Design the link between a robot's roll reducer and its bending wrist. The reducer's output is 100 mm in diameter, with eight M8 threads on a 76 mm circle, and its face lies 653 mm behind the wrist's bend axis. The wrist is 121 mm wide, from 65 mm on the near side of the roll axis to 56 on the far side; it is held by a hub with a 58 mm pilot and eight M5 screws on the near side, and by a 55 × 72 × 9 mm bearing with a 63 mm lip seal on the far side. Two 60 mm square motors, 128 mm long, lie across the link 275 and 175 mm behind the bend axis, and drive 9 mm belts on the near and far side. A 10 mm harness enters along the roll axis through a steel cable tube; the tube's 56 mm hub is pressed into the link, and its collar, 60 mm in diameter and 3 mm high, lies between link and reducer. The reducer end sees 320 N m of bending and 185 N m of twist in dust and spatter. Volume: 100 a year.

Motors, belts and harness must all lie inside, so the link is a hollow box that opens into a fork. A356, sand-cast with one core, gives that shape at 100 a year. It is 733 mm long, and the walls above and below the forward motor are 9 to 10 mm thick.

The fork's gap is 125 mm, 2 mm wider than the wrist on each side. Each cheek is 24 mm thick. The belt rooms are milled 10 and 9 mm deep from outside, with the hub's and bearing's seats below them. The motor seats are 3 mm longer each way for belt tension.

The rear wall is 14 mm thick. Eight M8 screws pass through it from inside, reached through the open throat of the fork. They hold 8 × 11,600 × 0.15 × 0.038 = 529 N m by friction, against 185.

Flat milled faces on both flanks take gasketed covers on blind M4 threads.

The part in CadQuery (millimetres):

```python
"""Forearm. x runs along the roll axis toward the wrist: the reducer's face lies at x = 212, the wrist's bend axis at x = 865. The near side is -y."""

from math import cos, radians, sin, tan
import cadquery as cq


def outline(x, corners):
    """The wire square to X at x through corners (y, z) or rounded corners (y, z, radius)."""
    points, ends, edges = [cq.Vector(x, c[0], c[1]) for c in corners], [], []
    for k, (p, corner) in enumerate(zip(points, corners)):
        a, b = (points[k - 1] - p).normalized(), (points[(k + 1) % len(points)] - p).normalized()
        half, r = a.getAngle(b) / 2, corner[2] if len(corner) > 2 else 0
        ends.append((p + a * (r / tan(half)), p + (a + b).normalized() * (r / sin(half) - r), p + b * (r / tan(half))) if r else (p,))
    for here, following in zip(ends, ends[1:] + ends[:1]):
        if len(here) > 1:
            edges.append(cq.Edge.makeThreePointArc(*here))
        edges.append(cq.Edge.makeLine(here[-1], following[0]))
    return cq.Wire.assembleEdges(edges)


def recess(xs, ys, zs, r):
    """A block between pairs of places, with its edges along Y rounded."""
    (x0, x1), (y0, y1), (z0, z1) = sorted(xs), sorted(ys), sorted(zs)
    return cq.Workplane(origin=(x0, y0, z0)).box(x1 - x0, y1 - y0, z1 - z0, centered=False).edges("|Y").fillet(r)


def flowing(rows, count):
    """Rows at even steps, on curves that pass through the given rows and never overshoot them."""
    rates = [[(v - u) / (b[0] - a[0]) for u, v in zip(a, b)] for a, b in zip(rows, rows[1:])]
    slopes = [rates[0], *([2 * p * q / (p + q) if p * q > 0 else 0 for p, q in zip(a, b)] for a, b in zip(rates, rates[1:])), rates[-1]]
    out = []
    for i in range(count):
        at = rows[0][0] + i * (rows[-1][0] - rows[0][0]) / (count - 1)
        k = max(j for j in range(len(rows) - 1) if j == 0 or rows[j][0] < at)
        h = rows[k + 1][0] - rows[k][0]
        t = (at - rows[k][0]) / h
        out.append([(1 + 2 * t) * (1 - t) ** 2 * a + t * (1 - t) ** 2 * h * p + t * t * (3 - 2 * t) * b + t * t * (t - 1) * h * q
                    for a, b, p, q in zip(rows[k], rows[k + 1], slopes[k], slopes[k + 1])])
    return out


LEAD_IN = 0.5
TAP_RUN_OUT = 3
DRILL_POINT = 140
PITCH = {3: 0.5, 4: 0.7, 5: 0.8, 6: 1}
CLEARANCE = {8: 9}
DRAFT = 0.02


def ring(workplane, circle):
    """The places of a bolt circle (pcd, count, thread, start) about the workplane's origin."""
    pcd, count, _, start = circle
    return workplane.polarArray(pcd / 2, start, 360, count)


def grid(us, vs):
    return [(u, v) for u in us for v in vs]


def far_plane(y, x=0):
    """The workplane at y that faces the far side."""
    return cq.Workplane(cq.Plane((x, y, 0), (1, 0, 0), (0, 1, 0)))


def tapped(places, thread, depth):
    """Blind tapped holes with their mouths at the places of a workplane that faces out of the part."""
    core = (thread - PITCH[thread]) / 2
    floor = -depth - TAP_RUN_OUT * PITCH[thread]
    tool = (
        cq.Workplane("XZ")
        .polyline([(0, 0), (thread / 2, 0), (thread / 2, -depth), (core, -depth), (core, floor),
                   (0, floor - core / tan(radians(DRILL_POINT / 2)))])
        .close()
        .revolve(360, (0, 0), (0, 1))
        .val()
    )
    return places.eachpoint(lambda loc: tool.moved(loc), True)


FOREARM = 865
MOTOR_SQUARE, MOTOR_SOCKET = 60, 10
J4_CARRIER, J4_OUTPUT_BOLTS = (100, 40), (76, 8, 8, 22.5)
WRIST_CARRIER = 58
TUBE_COLLAR = (4, 3)  # of a cable tube: how much wider it is than the hub, and its height
BELT_PITCH = 5
BELT_LENGTH = {"J5": 650, "J6": 450}
PULLEY_TEETH = 20
BEARING_OUTSIDE, BEARING_WIDTH = 72, 9
FAR_BEARING_FIT = 0.04
J5_SEAL_OUTSIDE = 63
CLIP_THREAD = 6
CLIP_X, CLIP_Y = 420, -7

ELBOW_FRONT_X = 126
NOSE_END_X = 189
J4_SEAT = 46
J4_MARK_Z, J4_MARK_Y, J4_MARK_L = (-25.5, -20.5), -75.5, 18
FOREARM_ROWS = [(191, -80, 80, 80, 46, 46, 74),
                (210, -82, 81, 82, 36, 34, 42),
                (234, -85, 82, 83, 27, 22, 16),
                (340, -91, 85, 69, 24, 16, 12),
                (420, -96, 86, 63, 15, 8, 8),
                (500, -99, 87, 60, 9, 4, 5),
                (700, -97, 88, 59, 5, 3, 3),
                (865, -97, 88, 59, 5, 3, 3)]
FOREARM_X, FOREARM_NEAR_Y, FOREARM_FAR_Y, NEAR_COVER_X, FAR_COVER_X = FOREARM_ROWS[0][0], -91, 82, 505, 365
SIDE_SCREW_R = 50
TIP_SCREWS = [(FOREARM + SIDE_SCREW_R * cos(radians(a)), SIDE_SCREW_R * sin(radians(a))) for a in (-32, 32)]
NEAR_SCREWS = grid((512, 620, 727, 835), (-SIDE_SCREW_R, SIDE_SCREW_R)) + TIP_SCREWS
FAR_SCREWS = grid((372, 490, 605, 720, 835), (-SIDE_SCREW_R, SIDE_SCREW_R)) + TIP_SCREWS
WRIST_GAP = (-67, 58)
THROAT_X = 746
FOREARM_ROOM = [(229, -74, 71, 72, 40), (340, -82, 70, 60, 26), (420, -86, 70, 53, 14), (490, -80, 70, 51, 10), (530, -67, 70, 50, 8), (610, -67, 70, 50, 8),
                (632, -67, 58, 49, 3), (722, -67, 58, 49, 3), (730, -67, 58, 42, 3), (THROAT_X + 4, -67, 58, 42, 3)]
J4_OUTPUT_X = ELBOW_FRONT_X + J4_SEAT + J4_CARRIER[1]
FOREARM_WALL_X, J4_TUBE_HUB = 226, 56
MOTOR_X = {axis: FOREARM - (length - PULLEY_TEETH * BELT_PITCH) / 2 for axis, length in BELT_LENGTH.items()}
MOTOR_Y, MOTOR_WAY, BELT_ROOM_Y = {"J5": -77, "J6": 68}, {"J5": -1, "J6": 1}, {"J5": -81, "J6": 73}
MOTOR_PLATE = (-50, 40)
MOTOR_PLATE_SCREWS = grid((-36, 26), (-37, 37))
TAKE_UP = 3
BELT_ROOM_R = 43.5
HUB_SEAT_Y, HUB_FLANGE, HUB_BOLTS = -75, 84, (72, 8, 5, 0)
FAR_BEARING_Y = BELT_ROOM_Y["J6"] - BEARING_WIDTH
RETAINER_BOLTS = (80, 4, 3, 45)
THROAT_SCREWS = grid((-48, -4.5, 39), (-49, 49))


def belt_room(axis, face_y, inside_y):
    """The belt's room in a cheek, the seat of the motor's plate, the window that the motor passes, and the plate's threads."""
    x, floor, seat, r = MOTOR_X[axis], BELT_ROOM_Y[axis], MOTOR_Y[axis], BELT_ROOM_R
    back, front, half = x + MOTOR_PLATE[0] - TAKE_UP, x + MOTOR_PLATE[1] + TAKE_UP, MOTOR_SQUARE / 2 + 1.5
    belt = (
        cq.Workplane("XZ", origin=(0, face_y, 0))
        .moveTo(FOREARM, -r)
        .threePointArc((FOREARM + r, 0), (FOREARM, r))
        .lineTo(back, r)
        .lineTo(back, -r)
        .close()
        .extrude(face_y - floor)
        .edges("|Y and <X")
        .fillet(9)
    )
    plate = recess((back, front), (floor, seat), (-r, r), 9)
    window = recess((x - half - MOTOR_SOCKET - TAKE_UP, x + half + TAKE_UP), (seat, inside_y - MOTOR_WAY[axis]), (-half, half), 7)
    threads = cq.Workplane("XZ", origin=(x, seat, 0)).pushPoints(MOTOR_PLATE_SCREWS).circle(5 / 2).extrude(seat - inside_y)
    return belt.union(plate).union(window).union(threads)


def upper_corners(row):
    """The corners of the forearm's section above z = 0, from the far side to the near side."""
    _, near, far, high, wide, deep, r = row
    return [(far, high - deep - far * DRAFT, r), (far - wide, high - (far - wide) * DRAFT, r), (0, high),
            (near + wide, high + (near + wide) * DRAFT, r), (near, high - deep + near * DRAFT, r)]


def forearm_section(row):
    upper = upper_corners(row)
    return outline(row[0], upper + [(y, -z, *r) for y, z, *r in upper[::-1]])


def forearm_outside():
    body = cq.Workplane(obj=cq.Solid.makeLoft([forearm_section(row) for row in flowing(FOREARM_ROWS, 46)], False))
    last = FOREARM_ROWS[-1]
    half = outline(FOREARM, upper_corners(last) + [(last[1], 0), (last[2], 0)])
    barrel_end = cq.Workplane("YZ", origin=(FOREARM, 0, 0)).newObject([half]).toPending().revolve(180, (0, 0), (1, 0))
    return body.union(barrel_end)


def forearm_room():
    """The room of the wrist motors and the gap of the fork, round the boss of the cable clip."""
    sections = [outline(x, [(near, -high, r), (far, -high, r), (far, high, r), (near, high, r)]) for x, near, far, high, r in FOREARM_ROOM]
    gap = cq.Workplane(origin=(THROAT_X, WRIST_GAP[0], -90)).box(FOREARM + 100 - THROAT_X, WRIST_GAP[1] - WRIST_GAP[0], 180, centered=False)
    boss = cq.Workplane("XZ", origin=(CLIP_X, FOREARM_NEAR_Y, 0)).circle(15 / 2).extrude(FOREARM_NEAR_Y - CLIP_Y)
    return cq.Workplane(obj=cq.Solid.makeLoft(sections, True)).union(gap).cut(boss)


part = forearm_outside().cut(forearm_room())

# back: the reducer's seat, the cable tube's seat and the output bolts
collar_r, hub_r, carrier_r = (J4_TUBE_HUB + TUBE_COLLAR[0] + 1) / 2, J4_TUBE_HUB / 2, J4_CARRIER[0] / 2
collar_x = J4_OUTPUT_X + TUBE_COLLAR[1]
back_bore = (
    cq.Workplane("XY")
    .polyline([(FOREARM_X, 0), (FOREARM_X, 62), (J4_OUTPUT_X - 4, 62),
               (J4_OUTPUT_X - 4, carrier_r + LEAD_IN), (J4_OUTPUT_X - 4 + LEAD_IN, carrier_r), (J4_OUTPUT_X, carrier_r),
               (J4_OUTPUT_X, collar_r), (collar_x, collar_r),
               (collar_x, hub_r + LEAD_IN), (collar_x + LEAD_IN, hub_r), (FOREARM_WALL_X, hub_r),
               (FOREARM_WALL_X, 47), (FOREARM_WALL_X + 4, 47), (FOREARM_WALL_X + 4, 0)])
    .close()
    .revolve(360, (0, 0), (1, 0))
)
output_holes = (
    ring(cq.Workplane("YZ", origin=(J4_OUTPUT_X, 0, 0)), J4_OUTPUT_BOLTS)
    .circle(CLEARANCE[J4_OUTPUT_BOLTS[2]] / 2)
    .extrude(FOREARM_WALL_X - J4_OUTPUT_X)
)
part = part.cut(back_bore).cut(output_holes)

# near side: the cover's seat, the J5 belt's room, the J4 mark and the hub's seat
near_bore = (
    cq.Workplane("XY", origin=(FOREARM, 0, 0))
    .polyline([(0, BELT_ROOM_Y["J5"]), ((HUB_FLANGE + 1) / 2, BELT_ROOM_Y["J5"]), ((HUB_FLANGE + 1) / 2, HUB_SEAT_Y),
               (WRIST_CARRIER / 2 + LEAD_IN, HUB_SEAT_Y), (WRIST_CARRIER / 2, HUB_SEAT_Y + LEAD_IN),
               (WRIST_CARRIER / 2, WRIST_GAP[0] + 1), (0, WRIST_GAP[0] + 1)])
    .close()
    .revolve(360, (0, 0), (0, 1))
)
hub_threads = (
    ring(cq.Workplane("XZ", origin=(FOREARM, HUB_SEAT_Y, 0)), HUB_BOLTS)
    .circle(HUB_BOLTS[2] / 2)
    .extrude(HUB_SEAT_Y - WRIST_GAP[0])
)
part = (
    part.cut(recess((NEAR_COVER_X, FOREARM + 75), (FOREARM_NEAR_Y - 10, FOREARM_NEAR_Y), (-75, 75), 11))
    .cut(belt_room("J5", FOREARM_NEAR_Y, WRIST_GAP[0]))
    .cut(recess((FOREARM_X - 7, NOSE_END_X + J4_MARK_L), (FOREARM_ROWS[1][1] - 1, J4_MARK_Y), J4_MARK_Z, 2.2))
    .cut(near_bore)
    .cut(hub_threads)
    .cut(tapped(cq.Workplane("XZ", origin=(0, FOREARM_NEAR_Y, 0)).pushPoints(NEAR_SCREWS), 4, 9.5))
)

# far side: the cover's seat, the J6 belt's room, the hand hole, the bearing's and the seal's seats
bearing_r, seal_r = (BEARING_OUTSIDE - FAR_BEARING_FIT) / 2, J5_SEAL_OUTSIDE / 2
far_bore = (
    cq.Workplane("XY", origin=(FOREARM, 0, 0))
    .polyline([(0, BELT_ROOM_Y["J6"]), (bearing_r + LEAD_IN, BELT_ROOM_Y["J6"]), (bearing_r, BELT_ROOM_Y["J6"] - LEAD_IN),
               (bearing_r, FAR_BEARING_Y), (seal_r + LEAD_IN, FAR_BEARING_Y), (seal_r, FAR_BEARING_Y - LEAD_IN),
               (seal_r, WRIST_GAP[1] - 1), (0, WRIST_GAP[1] - 1)])
    .close()
    .revolve(360, (0, 0), (0, 1))
)
part = (
    part.cut(recess((FAR_COVER_X, FOREARM + 75), (FOREARM_FAR_Y, FOREARM_FAR_Y + 7), (-80, 80), 11))
    .cut(belt_room("J6", FOREARM_FAR_Y, WRIST_GAP[1]))
    .cut(recess((385, 600), (69, FOREARM_FAR_Y), (-40, 40), 16))
    .cut(far_bore)
    .cut(tapped(ring(far_plane(BELT_ROOM_Y["J6"], FOREARM), RETAINER_BOLTS), RETAINER_BOLTS[2], 8))
    .cut(tapped(far_plane(FOREARM_FAR_Y).pushPoints(FAR_SCREWS), 4, 9.5))
    .cut(tapped(far_plane(CLIP_Y).pushPoints([(CLIP_X, 0)]), CLIP_THREAD, 10))
)

# throat
part = part.cut(tapped(cq.Workplane("YZ", origin=(THROAT_X, 0, 0)).pushPoints(THROAT_SCREWS), 4, 9))

result = part
```
